Two folding blades of a drone propeller are held between an upper plate and this lower one, which is screwed to the motor. With the shaft's axis as datum, the motor's flat top has M3 threads at (±20, ±9) and (±9.5, ±9) mm and a shaft head 15 mm across and 2 mm high in the middle; each blade turns on a bolt at x = ±39 mm, with an 8 mm shoulder and an M6 end that has to be held here, and its root is 30 mm wide. A blade pulls outward with 3.1 kN at 4,600 rpm, spray reaches everything, a blade must be replaceable without taking this plate off, and 18,000 are needed a year.

Two opposite pulls of 3.1 kN stretch the plate across its middle, where the hole for the shaft head leaves the least metal: (30 - 15.2) x 8 = 118 mm². If it bore the whole pull alone, that would be 26 MPa of tension. The blades pull in the middle of the 8 mm gap between the plates, 8 mm above this plate's mid-height, so bending would add 3,100 x 8 / (14.8 x 8² / 6) = 157 MPa. The sum, 183 MPa, is still below the 240 MPa at which 6061-T6 yields, and the upper plate, which holds the bolts' other ends, takes about half the pull and most of the bending.

The 8 mm thickness comes from the bolts. The upper 2 mm are counterbored to 8 mm, so each bolt's shoulder stands in the plate and takes the shear; the other 6 mm hold the M6 thread, which only clamps.

The outline follows the blade roots: 30 mm wide with round ends, 108 mm long. The four screws near the shaft hold this plate alone, so it stays on the motor when the upper plate comes off for a new blade. The outer four pass through both plates.

It is laser-cut, then drilled, counterbored and tapped in one set-up so that the pivots are true to each other, and anodised.

The model, in CadQuery:

```python
"""Lower hub."""

import cadquery as cq

M3_CLEAR = 3.4
SHAFT_HEAD = 15
HUB_W = 30
LOWER_HUB_T = 8
HUB_SCREWS = [(x, y) for x in (-20, 20) for y in (-9, 9)]
CENTRE_SCREWS = [(x, y) for x in (-9.5, 9.5) for y in (-9, 9)]
BLADE_PIVOT = 39
BLADE_BOLT, BOLT_THREAD, BOLT_PILOT = 8, 6, 2  # the shoulder stands in both plates, so the thread takes no shear
ROOT_D = 30


def hub_plate(bolt, thick):
    return (
        cq.Workplane("XY")
        .slot2D(2 * BLADE_PIVOT + ROOT_D, HUB_W)
        .extrude(thick)
        .cut(cq.Workplane("XY").circle((SHAFT_HEAD + 0.2) / 2).extrude(thick))
        .cut(cq.Workplane("XY").pushPoints(HUB_SCREWS).circle(M3_CLEAR / 2).extrude(thick))
        .cut(cq.Workplane("XY").pushPoints([(-BLADE_PIVOT, 0), (BLADE_PIVOT, 0)]).circle(bolt / 2).extrude(thick))
    )


centre_screws = cq.Workplane("XY").pushPoints(CENTRE_SCREWS).circle(M3_CLEAR / 2).extrude(LOWER_HUB_T)
bolt_pilots = (
    cq.Workplane("XY", origin=(0, 0, LOWER_HUB_T))
    .pushPoints([(-BLADE_PIVOT, 0), (BLADE_PIVOT, 0)])
    .circle(BLADE_BOLT / 2)
    .extrude(-BOLT_PILOT)
)

result = hub_plate(BOLT_THREAD, LOWER_HUB_T).cut(centre_screws).cut(bolt_pilots)
```
